- Joins the magnet ring, shaft and propeller hub of a drone's outer-rotor motor. Its windings need cooling air, which can enter under the magnet ring.
- Datum: the upper face of the top bearing; heights upward.
- Bearing: inner ring 8 to 10.6 mm across, outer ring from 13.4 mm. Its post, 22 mm across, ends at 2.0 mm. The windings end at 1.7 mm.
- Magnet ring: 69 mm outside, 65.6 mm inside, top edge at 4.5 mm.
- Shaft: 8.03 mm, with an 11 mm head that rests on the piece's top at 8.5 mm.
- Hub: flat on that top, held by four M3 screws 14 mm from the axis, at 60, 120, 240 and 300 degrees.
- 118 N of lift, 2.4 N m of torque, up to 6,500 rpm.
- Rain, dust and pesticide.
- 3,600 a year.

Ring, shaft and hub must run true to each other at 6,500 rpm, so I turn the piece from 6061-T6 bar, with spigot and bore in one chucking, and anodise it.

A 65.54 mm spigot centres the magnet ring for bonding. A 10.6 mm boss reaches down to the bearing and touches only its inner ring. The bore is 8 mm, a press fit on the 8.03 mm shaft over about 7.5 mm. The underside lies at 2.5 mm, just clear of post and windings, which leaves 6 mm of metal: two diameters of thread for the M3 screws.

The same metal becomes the fan. Twelve slots 8 mm wide are milled from below, 4.8 mm deep, and open into a 2.2 mm groove under the rim. The webs between them fling air out there and draw more up through the windings. A 1.2 mm roof stays closed above, so rain doesn't fall straight in. The slots stay 3.7 mm clear of the screws' threads.

The model, in CadQuery:

```python
"""Bell cap. Also the motor's fan: the webs between its slots draw air in under the bell, up through the windings and out at the rim. The upper face of the top bearing lies at z = 32.5."""

import math
import cadquery as cq

BEARING_W = 5
SHAFT_D = 8
UPPER_BEARING = 27.5
BELL_D = 69
BELL_BORE = 65.6
BELL_SEAT = 37
BELL_TOP = 41
CAP_UNDER = 35
FAN_SLOTS, FAN_SLOT_W, FAN_SLOT = 12, 8, (22, 27.5)  # milled under the bell's cap; the slots' round ends are centred on these radii
FAN_GROOVE_D, FAN_GROOVE = 56, (37.6, 39.8)  # the air leaves under the cap's rim
HUB_SCREW_R = 14


def polar(r, angle):
    return r * math.cos(math.radians(angle)), r * math.sin(math.radians(angle))


def level(z):
    return cq.Workplane("XY", origin=(0, 0, z))


def spin(profile):
    """Revolves (diameter, distance along the axis) pairs about Z."""
    return cq.Workplane("XZ").polyline([(d / 2, h) for d, h in profile]).close().revolve(360, (0, 0, 0), (0, 1, 0))


BELL_CAP_OUTSIDE = [(10, UPPER_BEARING + BEARING_W), (10.6, UPPER_BEARING + BEARING_W + 0.3), (10.6, CAP_UNDER), (BELL_BORE - 0.7, CAP_UNDER), (BELL_BORE - 0.06, CAP_UNDER + 0.3), (BELL_BORE - 0.06, BELL_SEAT),
                    (BELL_D - 1.4, BELL_SEAT), (BELL_D - 1.4, FAN_GROOVE[1]), (BELL_D, FAN_GROOVE[1]), (BELL_D, BELL_TOP - 0.6), (BELL_D - 1.2, BELL_TOP)]
HUB_SCREWS = [polar(HUB_SCREW_R, angle) for angle in (60, 120, 240, 300)]

low, high = FAN_GROOVE
cap = spin([(SHAFT_D, BELL_CAP_OUTSIDE[0][1]), *BELL_CAP_OUTSIDE, (SHAFT_D + 1, BELL_TOP), (SHAFT_D, BELL_TOP - 0.5)])
groove = level(low).circle((BELL_D + 1) / 2).circle(FAN_GROOVE_D / 2).extrude(high - low)
slots = (
    level(CAP_UNDER)
    .polarArray(sum(FAN_SLOT) / 2, 180 / FAN_SLOTS, 360, FAN_SLOTS)
    .slot2D(FAN_SLOT[1] - FAN_SLOT[0] + FAN_SLOT_W, FAN_SLOT_W)
    .extrude(high - CAP_UNDER)
)
screw_holes = level(BELL_TOP).pushPoints(HUB_SCREWS).circle(3 / 2).extrude(-(BELL_TOP - CAP_UNDER + 1))

result = cap.cut(groove).cut(slots).cut(screw_holes)
```
